- Tightens a wire clamp in a circuit breaker from the front. It turns on the spot and draws a threaded cage towards its head.
- Datum: the front face of the copper tongue on which its tip presses.
- Cage: tapped M5 x 0.8 through 4.06 mm, starting 0.3 mm in front of the datum when open. It has to travel 7.8 mm forward.
- Head's pocket: 8.2 mm across, from 13.2 to 16.3 mm in front of the datum. Beyond it the case narrows to a 7 mm access hole, which must keep the screw in.
- The case's face is at 20 mm. The screw is live and should stay 4 mm below it.
- Tools: flat or cross-head screwdriver.
- Torque: 3 N m, which gives about 3,000 N along the screw.
- Indoor air, -25 to 55 °C.
- 2,400,000 a year, eight to a breaker.

Nothing but the tongue and the case holds this screw, so its length and head follow from them. When shut, the cage's front reaches 0.3 + 4.06 + 7.8 = 12.16 mm. The thread runs to 12.4 mm and the head starts at 13.2 mm. At 8 mm the head can't leave through the 7 mm hole.

The tip is chamfered to a 3.8 mm flat. That starts the thread in the cage and gives the tongue a flat seat.

At the thread's root, 4.02 mm, 3 N m gives 3,000 / 12.8 mm³ = 235 MPa of shear between head and cage, which counts like 235 x 1.73 = 407 MPa of tension. Soft heading wire would yield, so the boron steel is hardened after thread rolling, then zinc plated.

The head is 3 mm high. It holds a cross recess 2.1 mm deep, with a 1.1 mm slot right across for flat blades. Its top lies 3.8 mm below the case's face, 0.2 mm short of the target.

Heading and rolling waste almost no steel.

The model, in OpenSCAD:

```openscad
// Terminal screw.

$fn = 96;

SCREW_D = 5;
SCREW_L = 13.2;
HEAD_D = 8;
HEAD_H = 3;
CROSS = 4.8;
CROSS_ARM = 1.1;
CROSS_DEPTH = 2.1;
SLOT_DEPTH = 1.1;
SCREW_PROFILE = [
    [0, 0],
    [SCREW_D / 2 - 0.6, 0],
    [SCREW_D / 2, 0.6],
    [SCREW_D / 2, SCREW_L],
    [HEAD_D / 2, SCREW_L],
    [HEAD_D / 2, SCREW_L + HEAD_H - 0.2],
    [HEAD_D / 2 - 0.5, SCREW_L + HEAD_H],
    [0, SCREW_L + HEAD_H]
];
eps = 0.01;

module cross() {
    square([CROSS, CROSS_ARM], center = true);
    square([CROSS_ARM, CROSS], center = true);
    rotate(45) square(2.2, center = true);
}

module screw() {
    difference() {
        rotate_extrude() polygon(SCREW_PROFILE);
        translate([0, 0, SCREW_L + HEAD_H - CROSS_DEPTH])
            linear_extrude(CROSS_DEPTH + eps) cross();
        translate([0, 0, SCREW_L + HEAD_H])
            cube([2 * HEAD_D, CROSS_ARM, 2 * SLOT_DEPTH], center = true);
    }
}

screw();
```
